Design the front housing of a tabletop robot's base, 20 a year, for dry rooms. From the robot's centre on the table (mm, front toward -y), it encloses a floor plate 199 wide with its underside at z 5 and nose at y -105, held by M3 screws from below at (±52, -91) and (±77.5, 2); a separate cover continues it behind y 12. The torso stands on it at z 46, tied by M3 screws along y at x ±59, z 57, into bosses that end at y 0, and a frame 84 x 48 with leads rises through the middle. A tray reaching to y -171 rests at z 41 on M3 screws at (±25, -91) and (±75, -75). Below the tray it must hold a microphone in a 7.5 x 4 rubber boot, and a 16 mm stop button, 17 proud with a 24 cap, that a seated user can find and strike.

The housing combines a curved wall, a tray seat, bosses and a snout, so I print it in PA12 powder and paint it; no mould has to release those shapes. The wall is 2.4 mm. At the rear a tongue 1.1 mm thick and 2.5 mm long enters the cover.

The stop button needs to come forward from under the tray. A snout 20 mm long puts its seat at y -128, so the cap ends about 26 mm behind the tray's edge. That is not far enough: the tray still hides the cap from a seated user, and the 41 mm between tray and table lets fingers in but no striking palm. So the snout is 55 mm long and 31 mm across, with its seat at y -163; the back of the cap stands at y -172 and its face at y -180, in front of the tray. The snout fills z 9.5 to 40.5, just under the tray at 41, and its 26 mm bore takes the button's nut and the thin tube spanner that tightens it from behind. The button's terminals end 27 mm inside the snout, so its leads are soldered on before it goes in, and the nut and spanner pass over them.

The top opening is 92 mm wide, 4 mm clear of the frame on each side, and runs 16 mm ahead of it for leads. Floor screws enter inserts in 9 mm bosses. Two 4 mm thick lugs take the torso's screws. The microphone's 7.1 mm seat squeezes its boot by 0.4 mm, behind a 2 mm port. Three slots at each front corner serve as vents.

The part in build123d (millimetres):

```python
"""Base."""

import math
from functools import cache
from build123d import *

THIN = 1.5  # wall round the microphone's seat
WALL = 2.4
LAP = 1.3
LAP_LENGTH = 2.5
PLAY = 0.3  # round the tray and the stop button
M3_CLEAR = 3.4
INSERT_D = 4
INSERT_HOLE = 8
BOSS_D = 9
LEAD_IN = 0.4
FOOT_HEIGHT = 5
PLATE_THICK = 1.5
FLOOR_Z = FOOT_HEIGHT + PLATE_THICK
BASE_TOP, BASE_EDGE, PLINTH = 46, 4, (1.5, 9)  # the plinth: how far it stands out, its height
BASE_NOSE, BASE_CORNER, BASE_CORNER_R = -108, (103, -64), 6
NOSE_R = (BASE_CORNER[0] ** 2 + (BASE_CORNER[1] - BASE_NOSE) ** 2) / (2 * (BASE_CORNER[1] - BASE_NOSE))
BASE_REAR, BASE_REAR_R, BASE_SPLIT = (66, 80), 20, 12
BASE_SCREWS, COVER_SCREWS = [(-52, -91), (52, -91), (-77.5, 2), (77.5, 2)], [(-56, 64), (56, 64)]
FRAME_WAY, FRAME_WAY_Y, INLET_WAY = (92, 76), -2, (30, 45)  # round the frame; INLET_WAY lengthens the opening only in the cover
VENT_XS, VENT_WIDTH, VENT_Z = (86.5, 91.5, 96.5), 2.8, (16, 40)
PANEL_Z = 25
STOP_SNOUT = (31, 55)  # it brings the front stop button's whole cap out in front of the tray's edge: across, long
STOP_D = 16
MIC_D, MIC_LENGTH, MIC_PORT, MIC_DEPTH, MIC_TURN = 7.5, 4, 2, 3, -15  # in its boot, in the base's nose under the tray
MIC_BORE = MIC_D - 0.4  # its seat squeezes the rubber boot
TRAY_Z = 41
TRAY_NOSE, TRAY_FRONT, TRAY_FRONT_R = -171.5, (90.5, -144), 36
TRAY_BAY = -86
TRAY_REAR = (87, -53)
TRAY_REAR_R = 18
TRAY_SCREWS = [(-25, -91), (25, -91), (-75, -75), (75, -75)]  # up through the base into the tray
LUG_SCREWS = [(-59, 57), (59, 57)]
LUG = (10, 4)
FAR = 400
UP = (Align.CENTER, Align.CENTER, Align.MIN)
DOWN = (Align.CENTER, Align.CENTER, Align.MAX)


def polar(r, angle):
    return (r * math.cos(math.radians(angle)), r * math.sin(math.radians(angle)))


def facing(y):
    """The upright plane at y, seen from the front: it extrudes toward the front."""
    return Plane.XZ.offset(-y)


def slab(y0, y1):
    """All that lies between two upright planes."""
    return Solid.make_box(2 * FAR, y1 - y0, 2 * FAR, Plane((-FAR, y0, -FAR / 2)))


def base_outline(inset=0):
    (x, y), (rear_x, rear_y) = BASE_CORNER, BASE_REAR
    with BuildSketch() as outline:
        with BuildLine():
            ThreePointArc((-x, y), (0, BASE_NOSE), (x, y))
            Polyline((x, y), (rear_x, rear_y), (-rear_x, rear_y), (-x, y))
        make_face()
        fillet(vertices().group_by(Axis.Y)[-1], BASE_REAR_R)
        fillet(vertices().group_by(Axis.Y)[0], BASE_CORNER_R)
        if inset:
            offset(amount=-inset)
    return outline.sketch


def tray_outline(inset=0):
    (x, y), (rear_x, rear_y) = TRAY_FRONT, TRAY_REAR
    with BuildSketch() as outline:
        with BuildLine():
            ThreePointArc((-x, y), (0, TRAY_NOSE), (x, y))
            Line((x, y), (rear_x, rear_y))
            ThreePointArc((rear_x, rear_y), (0, TRAY_BAY), (-rear_x, rear_y))
            Line((-rear_x, rear_y), (-x, y))
        make_face()
        fillet(vertices().group_by(Axis.Y)[-1], TRAY_REAR_R)
        fillet(vertices().group_by(Axis.Y)[0], TRAY_FRONT_R)
        if inset:
            offset(amount=-inset)
    return outline.sketch


def on_nose(turn):
    """The plane that touches the base's nose so many degrees from its middle, at the height of the stop button and the microphone."""
    out = Vector(*polar(1, turn - 90))
    return Plane(Vector(0, BASE_NOSE + NOSE_R, PANEL_Z) + out * NOSE_R, x_dir=polar(1, turn), z_dir=out)


STOP_SEAT, MIC_SEAT = on_nose(0).offset(STOP_SNOUT[1]), on_nose(MIC_TURN).offset(-MIC_DEPTH)


def frame_way():
    with BuildSketch() as way:
        with Locations((0, FRAME_WAY_Y)):
            RectangleRounded(*FRAME_WAY, 6)
        RectangleRounded(*INLET_WAY, 6, align=UP[1:])
    return way.sketch


def base_body(wall):
    with BuildPart() as body:
        extrude(Pos(Z=FOOT_HEIGHT) * base_outline(wall), BASE_TOP - wall - FOOT_HEIGHT, dir=(0, 0, 1))
        fillet(body.edges().group_by(Axis.Z)[-1], BASE_EDGE - wall)
    return body.part


@cache
def base_shell():
    bosses = [(x, y, FLOOR_Z) for x, y in BASE_SCREWS + COVER_SCREWS]
    with BuildPart() as room:
        add(base_body(WALL))
        extrude(Pos(Z=TRAY_Z - WALL) * tray_outline(-PLAY - WALL), FAR, dir=(0, 0, 1), mode=Mode.SUBTRACT)
        with Locations(bosses):
            Cylinder(BOSS_D / 2, FAR, align=UP, mode=Mode.SUBTRACT)
    with BuildPart() as shell:
        extrude(Pos(Z=FOOT_HEIGHT) * base_outline(-PLINTH[0]), PLINTH[1], dir=(0, 0, 1))
        chamfer(shell.edges().group_by(Axis.Z)[-1], PLINTH[0] - PLAY)
        add(base_body(0))
        extrude(Pos(Z=TRAY_Z) * tray_outline(-PLAY), FAR, dir=(0, 0, 1), mode=Mode.SUBTRACT)  # the tray's seat
        add(room.part, mode=Mode.SUBTRACT)
        extrude(Pos(Z=BASE_TOP) * frame_way(), 2 * WALL, dir=(0, 0, -1), mode=Mode.SUBTRACT)
        with Locations(bosses):
            Cylinder(INSERT_D / 2, INSERT_HOLE, align=UP, mode=Mode.SUBTRACT)
    return shell.part


with BuildPart() as base:
    add(base_shell() & slab(-FAR, BASE_SPLIT + LAP_LENGTH))
    add(slab(BASE_SPLIT, FAR) - base_body(LAP), mode=Mode.SUBTRACT)
    with BuildSketch(facing(LUG[1])), Locations(LUG_SCREWS):
        Circle(LUG[0] / 2)
        Rectangle(LUG[0], LUG_SCREWS[0][1] - BASE_TOP, align=DOWN[1:])
        Circle(M3_CLEAR / 2, mode=Mode.SUBTRACT)
    extrude(amount=LUG[1])
    with Locations([(x, y, TRAY_Z) for x, y in TRAY_SCREWS]):
        Hole(M3_CLEAR / 2, 2 * WALL)
    with BuildSketch(facing(BASE_CORNER[1] - 1)), Locations([(s * x, sum(VENT_Z) / 2) for x in VENT_XS for s in (-1, 1)]):
        SlotOverall(VENT_Z[1] - VENT_Z[0], VENT_WIDTH, rotation=90)
    extrude(amount=20, mode=Mode.SUBTRACT)
    with Locations(STOP_SEAT):
        Cylinder(STOP_SNOUT[0] / 2, STOP_SNOUT[1] + WALL, align=DOWN)
        Hole(STOP_D / 2 + PLAY, 2 * WALL)
    with Locations(STOP_SEAT.offset(-WALL)):
        Cylinder(STOP_SNOUT[0] / 2 - WALL, STOP_SNOUT[1] + WALL, align=DOWN, mode=Mode.SUBTRACT)
    with Locations(MIC_SEAT):  # the microphone's seat and port
        Cylinder(MIC_D / 2 + THIN, 1, align=UP)
        Cylinder(MIC_D / 2 + THIN, MIC_LENGTH, align=DOWN)
        Cylinder(MIC_BORE / 2, MIC_LENGTH, align=DOWN, mode=Mode.SUBTRACT)
        Hole(MIC_PORT / 2, 2 * WALL)
    with Locations(MIC_SEAT.offset(-MIC_LENGTH)):
        Cone(MIC_BORE / 2 + LEAD_IN, MIC_BORE / 2, LEAD_IN, align=UP, mode=Mode.SUBTRACT)

result = base.part
```
